Mains screws at 230 V on the front of a rack shelf must be covered against a 12 mm finger, yet stay visible for inspection. They sit in a block whose front face is 20.8 mm wide and 43.2 high and which is open along its left side for the first 7.5 mm behind that face; an M3 thread lies at mid-height, 8.3 mm in from the right edge. Two 6 mm² cables leave to the left, 12 mm above and below mid-height, where 20 mm is free beside the block; nothing may exceed the block's height, and 20,000 are wanted each year.

Inspection asks for a clear part and mains for a flame-rated one, so I mould it in polycarbonate V0 in a polished tool. The walls are 1.6 mm.

The hood is as high as the block and stands 8 mm in front of it. It reaches 11 mm past the block's left side and 9.5 mm back along it, which hides the open side and gives the cables room to turn. The gap beside the block is 9.4 mm, too narrow for the finger to pass.

Each cable leaves through a notch 9 mm high. In front of the notch the wall is thinned to about 1 mm, so it can be broken out for a thicker cable.

One M3 screw holds the hood. It passes through a hollow post that bears on the block, so tightening it doesn't bow the face.

CAD program (FreeCAD, mm):

```python
"""Mains cover, drawn in its place on the shelf.

x = 0 is the shelf's middle, 200.2 mm right of the block's right edge; y = 0 is the shelf's front edge,
16.5 mm behind the block's front face, and y grows to the rear; z = 0 is the shelf's underside, 0.2 mm below the block.
"""

import math

import FreeCAD as App
import Part
from FreeCAD import Vector

WIDTH = 442
HEIGHT = 43.6
SIDE, MID = WIDTH / 2, HEIGHT / 2
DRAFT = 0.5
BLOCK_X = (-SIDE, -200.2)
BLOCK_FRONT = -16.5
MAINS_Z = (MID + 12, MID - 12)
HOOD_X, HOOD_Y, HOOD_WALL, HOOD_SCREW_X, HOOD_SEAT = -232, (-24.5, -7), 1.6, -208.5, -23.5

ORIGIN = Vector(0, 0, 0)
X_AXIS, Y_AXIS, Z_AXIS = Vector(1, 0, 0), Vector(0, 1, 0), Vector(0, 0, 1)


def about(middle, size):
    return middle - size / 2, middle + size / 2


def drafted(x, y, z, r=0.5, taper=DRAFT):
    """A rounded rectangle of x by z that narrows from y[0] to y[1]."""
    (x0, x1), (z0, z1) = x, z
    length = y[0] - y[1]
    inset = length * math.tan(math.radians(taper))
    if not r:
        return Part.makeWedge(
            x0 + inset, y[1], z0 + inset, z0, x0,
            x1 - inset, y[0], z1 - inset, z1, x1,
        )

    # a cross of two wedges, with a quarter cone in each corner
    wide = Part.makeWedge(
        x0 + inset, y[1], z0 + r, z0 + r, x0,
        x1 - inset, y[0], z1 - r, z1 - r, x1,
    )
    tall = Part.makeWedge(
        x0 + r, y[1], z0 + inset, z0, x0 + r,
        x1 - r, y[0], z1 - inset, z1, x1 - r,
    )
    quarter = Part.makeCone(r, r - inset, length, ORIGIN, Z_AXIS, 90).rotated(ORIGIN, X_AXIS, 90)
    centres = ((x1 - r, z1 - r), (x1 - r, z0 + r), (x0 + r, z0 + r), (x0 + r, z1 - r))
    corners = [
        quarter.rotated(ORIGIN, Y_AXIS, 90 * i).translated(Vector(cx, y[0], cz))
        for i, (cx, cz) in enumerate(centres)
    ]
    return wide.multiFuse([tall] + corners).removeSplitter()


def hood_blank():
    blank = drafted((HOOD_X, BLOCK_X[1]), HOOD_Y[::-1], about(MID, HEIGHT - 0.4), 3)
    front_edges = [e for e in blank.Edges if e.BoundBox.YMax < HOOD_Y[0] + 0.01]
    return blank.makeFillet(1.5, front_edges)


front, back = HOOD_Y
cover = hood_blank()
cover = cover.cut(drafted((HOOD_X + HOOD_WALL, BLOCK_X[1] - HOOD_WALL), (back, front + HOOD_WALL), about(MID, HEIGHT - 0.4 - 2 * HOOD_WALL), 1.4))
cover = cover.cut(drafted((BLOCK_X[0] - 0.4, -190), (back, BLOCK_FRONT), (-5, 50), 0))
for z in MAINS_Z:  # cable notches, and thin knock-outs before them
    cover = cover.cut(drafted((HOOD_X - 2, HOOD_X + 2.5), (back, -16), about(z, 9), 0, 3))
    cover = cover.cut(drafted((HOOD_X + 1.1, HOOD_X + 2.5), (-16, -21), about(z, 8), 0))

boss_length = BLOCK_FRONT - front - HOOD_WALL
screw_boss = Part.makeCone(
    3.6,
    3.6 - boss_length * math.tan(math.radians(2)),
    boss_length,
    Vector(HOOD_SCREW_X, front + HOOD_WALL, MID),
    Y_AXIS,
)
screw_start = Vector(HOOD_SCREW_X, front, MID)
cover = cover.fuse(screw_boss)
cover = cover.cut(Part.makeCylinder(3.4 / 2, BLOCK_FRONT - front, screw_start, Y_AXIS))
cover = cover.cut(Part.makeCylinder(6.2 / 2, HOOD_SEAT - front, screw_start, Y_AXIS))

result = cover.removeSplitter()
Part.show(result)
```
